Middle housing of a worn hip actuator; it holds gear and output bearing on one axis.

- Datum: the motor-end face; depths run toward the cover, and angles anticlockwise as seen from the motor.
- Motor flange: 84.98 mm spigot, 1.5 long; six M3 bolts on 99 mm, from 30° in steps of 60°.
- Gear ring: 85 mm outside, 7 thick, back face at depth 12; twelve M3 x 8 screws on 75 mm reach depth 16.3. Its 63.4 mm cup passes in from the motor end.
- Crossed roller bearing: 81 mm outside, 5 wide, from depth 17.5; touch only its outer ring, beyond 78.6 mm. A 73 mm collar turns at depth 16.7 to 17.5.
- Bearing cap: male M85 x 0.75, at depth 20 to 23.4.
- Beyond it, 85 mm parts turn.
- Cover: at depth 34; 87.9 mm lip, 1.5 long; M3 on 99 mm at 30, 90, 150 and 320°, with 5.02 mm ring dowels pressed in at the last two.
- Reaction: 50 N m. Light weight matters. 20 yearly.

Gear and bearing must share an axis, so every seat is turned in one chucking from 7075 bar. The lugs are milled from two rings left at the ends.

A single shoulder, 5.5 mm thick, separates the two: the gear ring seats on one side and the bearing on the other. Its 66 mm bore lets the cup through. On the bearing side it is relieved by 1.2 mm inside 78.6 mm, so only the outer ring touches and the turning collar has 0.4 mm of room. The gear's screws still get 12 to 16.3, or 4.3 mm of thread.

The bearing is piloted over 2 mm; a run-out groove and the M85 thread follow. Past the cap the bore is 86 mm, which gives the turning parts 0.5 mm all round. With a 90 mm outside the wall is 2 mm there and 1 mm round the cover's lip, and 3 mm lugs carry the bolts. The dowel seats are 1.8 mm deep.

CAD program (CadQuery, mm):

```python
"""Case. z = 0 is the motor-end face and z points at the motor, so depths are negative z."""

import math
import cadquery as cq

LEAD_IN = 0.3
M3_CLEAR = 3.4
BODY_D, BODY_BORE, GREATEST_D = 90, 86, 105.6
LUG_PCD, LUG_W, LUG_T, LUG_CORNER = 99, 14, 3, 5.5
LUG_ROOT = 1.7  # cutter radius at the root of each lug
FEET = (30, 90, 150)
STOP_LUG = 320  # its dowel takes the force on the cover's stop for hip extension, as the one at 150 degrees does for flexion
COVER_LUGS = (*FEET, STOP_LUG)
MOTOR_LUGS = (30, 90, 150, 210, 270, 330)
REGISTER_D = 88
REGISTER_L = 1.5
DOWEL_LUGS = (FEET[-1], STOP_LUG)
RING_DOWEL_D = 5
RING_DOWEL_SEAT = 1.8
GEAR_D = 85
GEAR_PCD = 75
GEAR_SCREWS = 12
ROLLER_D = 81
ROLLER_W = 5
ROLLER_OUTER_LAND = 78.6
CAP_THREAD = 85
CAP_LIP = 0.9
CASE_L, SHOULDER_DEPTH, SHOULDER_T, SHOULDER_BORE = 34, 12, 5.5, 66
RELIEF_DEPTH, ROLLER_SEAT_L, THREAD_RELIEF_W = 1.2, 2, 1.1  # room for the hub's collar, the bearing's pilot and the thread's run-out
ROLLER_Z = -SHOULDER_DEPTH - SHOULDER_T - ROLLER_W
CAP_Z = ROLLER_Z - CAP_LIP


def polar(radius, angle):
    return (radius * math.cos(math.radians(angle)), radius * math.sin(math.radians(angle)))


def circle_of(pcd, angles):
    return [polar(pcd / 2, angle) for angle in angles]


def turned(*profile):
    """A half section through (diameter, z) points, revolved about z."""
    return (cq.Workplane("XZ").polyline([(d / 2, z) for d, z in profile]).close()
            .revolve(360, (0, 0, 0), (0, 1, 0)))


def lugged_plate(angles):
    """The body's circle with a round-cornered lug at each angle, LUG_T thick."""
    lug = (cq.Workplane("XY").box(GREATEST_D / 2, LUG_W, LUG_T, centered=(False, True, False))
           .edges("|Z").edges(">X").fillet(LUG_CORNER))
    plate = cq.Workplane("XY").circle(BODY_D / 2).extrude(LUG_T)
    for angle in angles:
        plate = plate.union(lug.rotate((0, 0, 0), (0, 0, 1), angle))

    def at_root(edge):
        c = edge.Center()
        return abs(math.hypot(c.x, c.y) - BODY_D / 2) < 0.01 and abs(c.y) > 0.01

    return plate.edges("|Z").filter(at_root).fillet(LUG_ROOT)


seat, register = -SHOULDER_DEPTH - SHOULDER_T, REGISTER_L + LEAD_IN - CASE_L
pilot = seat - ROLLER_SEAT_L

bore = turned(
    (0, 0), (GEAR_D + 2 * LEAD_IN, 0), (GEAR_D, -LEAD_IN), (GEAR_D, -SHOULDER_DEPTH),
    (SHOULDER_BORE, -SHOULDER_DEPTH), (SHOULDER_BORE, seat + RELIEF_DEPTH),
    (ROLLER_OUTER_LAND, seat + RELIEF_DEPTH), (ROLLER_OUTER_LAND, seat), (ROLLER_D, seat),
    (ROLLER_D, pilot + LEAD_IN), (ROLLER_D + 2 * LEAD_IN, pilot), (BODY_BORE, pilot),
    (BODY_BORE, pilot - THREAD_RELIEF_W), (CAP_THREAD, pilot - THREAD_RELIEF_W), (CAP_THREAD, CAP_Z), (BODY_BORE, CAP_Z),  # M85 x 0.75
    (BODY_BORE, register), (REGISTER_D, register), (REGISTER_D, -CASE_L), (0, -CASE_L),
)
gear_screws = (cq.Workplane("XY").polarArray(GEAR_PCD / 2, 0, 360, GEAR_SCREWS)
               .circle(1.5).extrude(-CASE_L))  # M3
lug_screws = (cq.Workplane("XY").pushPoints(circle_of(LUG_PCD, MOTOR_LUGS))
              .circle(M3_CLEAR / 2).extrude(-CASE_L))
cover_end = cq.Workplane("XY", origin=(0, 0, -CASE_L))
dowel_screws = (cover_end.pushPoints(circle_of(LUG_PCD, DOWEL_LUGS))
                .circle(M3_CLEAR / 2).extrude(LUG_T))
dowel_seats = (cover_end.pushPoints(circle_of(LUG_PCD, DOWEL_LUGS))
               .circle(RING_DOWEL_D / 2).extrude(RING_DOWEL_SEAT))

case = (
    cq.Workplane("XY").circle(BODY_D / 2).extrude(-CASE_L)
    .union(lugged_plate(MOTOR_LUGS).translate((0, 0, -LUG_T)))
    .union(lugged_plate(COVER_LUGS).translate((0, 0, -CASE_L)))
    .cut(bore)
    .cut(gear_screws)
    .cut(lug_screws)
    .cut(dowel_screws)
    .cut(dowel_seats)
)

result = case
```
